- Left wall of a toy robot mouse, its lower edge standing out, 30° from square to the roof board; it carries the parts below.
- Datum: upper rear corner; (along the upper edge to the nose, down), in mm.
- The roof board rests on the upper edge for 79 mm.
- Motor, taped inside: its axis is raked 13.5° forward, its output face centred at (14.0, 24.1). A 10 mm tyre starts 1.3 mm beyond and must run free.
- Cross board's tab: 5 x 1 mm at (46.6, 11), long side down the board, 14° off square. Another cross board butts on the inside, 21.8 along. An eye sits outside at (65.5, 5).
- Whisker bundle, 0.6 mm thick: (76.5, 3), 24° off square. It needs about 1 mm of air, then a conducting stop.
- Axle, 1.2 mm wire: (83.8, 2.7), 32° off square, slanting rearward and down as it goes out. A bump pushes it rearward with 100 N.
- Motor leads end at (5, 5.5) and (16, 4.5).
- Floor line: from (0, 43.3) to (87, 6.4); stay 2 mm clear.
- 10,000 a year.

Contacts, leads and soldered edges all call for a circuit board: 1.0 mm FR4, with plated holes.

- The lower edge is two arcs. The front one follows the floor line, at least 2.4 mm above it; the rear one rises away from it.
- The rear edge is raked 13.5° like the motor. The board ends 0.7 mm short of the motor's output face, clear above the tyre.
- The whisker hole is 3.3 mm. Seen along the slanting bundle, 2.6 mm stays open, which leaves a centred bundle 1.0 mm of air at the narrowest.
- The axle needs 1.2 / cos 32° + tan 32° = 2.04 mm along its slant. Its slot is 2.4 x 1.4 mm, turned to that slant, and solder fills the rest. In a bump the wire bears with 100 / (1.2 x 1) = 83 MPa.
- The web beside that slot is only 0.75 mm, the board's weakest place, but the push runs rearward into the widening board.
- The tab's slot is 1.4 mm wide for the 1.29 mm that the slanted tab takes, with relieved ends.

The part in CadQuery (millimetres):

```python
"""Left side board."""

from math import atan, atan2, cos, degrees, radians, sin, tan
import cadquery as cq

LEFT = 1
BOARD = 1.0
TAPER = 12.5  # of each of the top board's long edges
LEAN = 30  # of the side boards, out from square
LEDGE = 0.3  # so much of a side board's edge lies under the top board
SLOT_LONG = 5.5
SLOT_WIDE = 1.4
SLOT_EAR = 2.2
ROUTER = 1.0
REAR_Y = 50
REAR_HALF = 23
TOP_SLOT_Y = 4.5
RAKE = 13.5  # of the rear edge and the motor
REAR_EDGE, HEEL = 26, 12
BELLY = [(19, 20.6), (31, 22.3), (46, 20), (66, 12.4), (87, 3.2)]  # two arcs
SHOULDER, TIP = (80.5, 0), (87, 1.4)
SIDE_SLOT_DOWN = 11
WHISKER_HOLE_AT, WHISKER_HOLE = (76.5, 3), 3.3
AXLE_AT, AXLE_SLOT = (83.8, 2.7), (2.4, 1.4)  # a plated slot that the axle crosses aslant, with 0.3 of play along it and 0.2 across that solder fills
LEAD_PADS, LEAD_HOLE = [(5, 5.5), (16, 4.5)], 0.8


def sind(a): return sin(radians(a))


def cosd(a): return cos(radians(a))


def tand(a): return tan(radians(a))


def point(place, x=0, y=0, z=0): return cq.Vector(*(place * cq.Location((x, y, z))).toTuple()[0])


def way(place, x, y, z): return point(place, x, y, z) - point(place)


def flat(hand, along, down):
    """A place on a side board, in that board's own x and y."""
    return -hand * along, -down


def raked(ahead, down):
    """(along, down) of a place that is measured from the side board's rear edge."""
    return down * sind(RAKE) + ahead * cosd(RAKE), down * cosd(RAKE) - ahead * sind(RAKE)


def side(hand):
    """A side board under the top board's face: the top board rests on its edge."""
    return (
        cq.Location((hand * REAR_HALF, REAR_Y, -BOARD), (0, 0, 1), hand * (90 - TAPER))
        * cq.Location((0, 0, 0), (1, 0, 0), 90 - LEAN)
        * cq.Location((0, 0, -LEDGE))
    )


def on_side(hand, at, z=BOARD / 2):
    return point(side(hand), *flat(hand, *at), z)


AXLE_TURN = degrees(atan2(cosd(TAPER) * sind(LEAN), sind(TAPER)))  # of its slot, in a side board
BRACE_TILT = degrees(atan(tand(LEAN) * sind(TAPER)))
BRACE = cq.Location((0, TOP_SLOT_Y, -BOARD / 2), (1, 0, 0), 90 - BRACE_TILT) * cq.Location((0, BOARD / 2, -BOARD / 2))
SLOT_ALONG = (point(BRACE, z=BOARD / 2) - on_side(LEFT, (0, 0))).dot(way(BRACE, 0, 0, 1)) / way(side(LEFT), -1, 0, 0).dot(way(BRACE, 0, 0, 1))

hand = LEFT


def at(*places): return [flat(hand, *p) for p in places]


board = (
    cq.Workplane("XY")
    .polyline(at(BELLY[-1], TIP, SHOULDER, (0, 0), raked(0, REAR_EDGE), raked(HEEL, REAR_EDGE), BELLY[0]))
    .threePointArc(*at(*BELLY[1:3]))
    .threePointArc(*at(*BELLY[3:]))
    .close()
    .extrude(BOARD)
    .edges("|Z")
    .edges(cq.selectors.NearestToPointSelector((*flat(hand, *BELLY[0]), BOARD / 2)))
    .fillet(ROUTER / 2)
)

# tab slot, with an ear across each end
slot_x, slot_y = flat(hand, SLOT_ALONG, SIDE_SLOT_DOWN)
ear = (SLOT_LONG - ROUTER) / 2
board = (
    board.pushPoints([(slot_x, slot_y)])
    .rect(SLOT_WIDE, SLOT_LONG - ROUTER)
    .cutThruAll()
    .pushPoints([(slot_x, slot_y - ear), (slot_x, slot_y + ear)])
    .slot2D(SLOT_EAR, ROUTER)
    .cutThruAll()
)

board = board.pushPoints(at(AXLE_AT)).slot2D(*AXLE_SLOT, angle=-hand * AXLE_TURN).cutThruAll()

for places, d in ([WHISKER_HOLE_AT], WHISKER_HOLE), (LEAD_PADS, LEAD_HOLE):
    board = board.pushPoints(at(*places)).circle(d / 2).cutThruAll()

result = board
```
